Four upright rods guide a frame that rises and drops 200 mm over cartons, about 300 times an hour. The yearly need is 160 rods.

Measured from the middle of the lower clamp:
- Two clamps hold the rod, 770 mm apart, each 20 mm long.
- Sliding bushes run between them, as a pair with middles 85 mm apart. At the bottom of the stroke the pair is centred at 91 mm.
- Clamps and bronze bushes are catalogue parts for 16, 20 or 25 mm, and will follow the rod.
- In normal work the bushes tip the rod with 18 N m; if the frame lands on a carton, with 130 N m.
- The rods stand in two pairs. The frame's middle is 190 mm to the side of each pair's midpoint, and should droop no more than 0.5 mm from rod bending.
- The air is damp and carries glass dust.

Droop settles the diameter. Treating the clamps as simple supports, 18 N m tilts a 20 mm rod by about 0.0019 rad at the bushes, or 0.4 mm at the frame's middle. A 16 mm rod is (20/16)⁴ = 2.4 times softer and would droop about 0.9 mm. A 25 mm rod only adds weight and cost.

When the frame lands on a carton, the rod sees at most 130 N m. On 785 mm³ that is 166 MPa, well within hardened shaft steel.

Bought shafting comes hardened, ground and chromed, so the surface resists glass dust and damp, and it only has to be cut to length. At 800 mm, each end stands 5 mm beyond its clamp and the clamps grip over their full width. A 0.5 mm chamfer is ground on both ends so that the rod enters the bushes without scraping them.

The part in FreeCAD (millimetres):

```python
"""Lift rod, upright along z from its lower end; the middle of the lower clamp is at z = 15."""

import FreeCAD as App
import Part
from FreeCAD import Vector

RAIL_D = 20
SUPPORTS_Z = (1180, 1950)
LIFT_ROD_L = SUPPORTS_Z[1] - SUPPORTS_Z[0] + 30


def guide_rod(length, edge=0.5):
    """A rod upright along z from the origin, chamfered at both ends."""
    rod = Part.makeCylinder(RAIL_D / 2, length)
    rims = [e for e in rod.Edges if isinstance(e.Curve, Part.Circle)]
    return rod.makeChamfer(edge, rims)


result = guide_rod(LIFT_ROD_L)
Part.show(result)
```
